An X-ray tube lies in a brass housing on top of a boom. The housing is open along its sides, and we want it covered against knocks and fingers; shielding isn't this piece's job. The datum is the beam's axis on the boom's deck: x toward the tip, z up.

- Housing ends and water cap: 44 mm wide, 33 mm high, the upper corners bevelled 13.5 mm at 45°. They span x −116 to 18.
- M2.5 threads in both sides of the housing at x −112 and 2, z 3.5.
- Behind x −122.5 the boom steps up, and hose unions start at x −123. Hoses and a cable leave there, so the rear stays open.
- The water cap is pulled off forwards when the tube is changed.

It comes off for service, on a dry shop floor. Thirty a year.

A cover of constant section with both ends open is a bent sheet, and needs no tool of its own at 30 a year. I cut it from 1 mm stainless 304, bend it and tumble the edges; it needs no paint.

The section follows the housing: two upright sides, two 45° bevels and a flat top, made with four 45° bends of 2 mm inside radius. The sides are 44 mm apart inside and lie on the housing. The top clears it by 0.5 mm, and the side screws carry the hood. The two lower bends set the radius: at 2 mm they start 0.25 mm above the corners where the housing's bevels begin, while a 5 mm radius would start 1 mm below and cut 0.1 mm into those corners, on the water cap too.

It is 141 mm long, from x −122 to 19. That stops 0.5 mm short of the boom's step and covers the water cap, which can still slide out forwards. Four 2.9 mm holes near the lower edge take the side screws, so the hood lifts straight up. The lower rear corners are rounded 4 mm.

The part in CadQuery (millimetres):

```python
"""Tube hood. The origin is on the beam's axis, 86 mm below the boom's deck: the brief's z 0 is z 86 here."""

from math import pi, tan
import cadquery as cq

CLEAR = {2: 2.4, 2.5: 2.9, 3: 3.4, 4: 4.5, 5: 5.5, 6: 6.6, 8: 9, 10: 10.4}
SHEET = 1
BOOM_HALF = 22
DECK_Z = 86
HOOD_X, HOOD_SIDE, HOOD_TOP, HOOD_R, HOOD_CORNER, HOOD_SCREWS, HOOD_SCREW_Z = (-122, 19), 107, 120.5, 2, 4, (-112, 2), 89.5


def section(inset):
    """The hood's outline, filled and run along x, with its bends rounded."""
    side, top, k = BOOM_HALF + SHEET - inset, HOOD_TOP - inset, inset * tan(pi / 8)
    flat, r = BOOM_HALF + SHEET - (HOOD_TOP - HOOD_SIDE) - k, HOOD_R + SHEET - inset
    return (
        cq.Workplane("YZ")
        .workplane(offset=HOOD_X[0])
        .polyline([(-side, DECK_Z), (-side, HOOD_SIDE - k), (-flat, top), (flat, top), (side, HOOD_SIDE - k), (side, DECK_Z)])
        .close()
        .extrude(HOOD_X[1] - HOOD_X[0])
        .edges("|X")
        .edges("not <Z")
        .fillet(r)
    )


screw_holes = (
    cq.Workplane("XZ")
    .pushPoints([(x, HOOD_SCREW_Z) for x in HOOD_SCREWS])
    .circle(CLEAR[2.5] / 2)
    .extrude(BOOM_HALF + 2 * SHEET, both=True)
)

result = (
    section(0)
    .cut(section(SHEET))
    .edges("|Y and <Z and <X")
    .fillet(HOOD_CORNER)
    .cut(screw_holes)
)
```
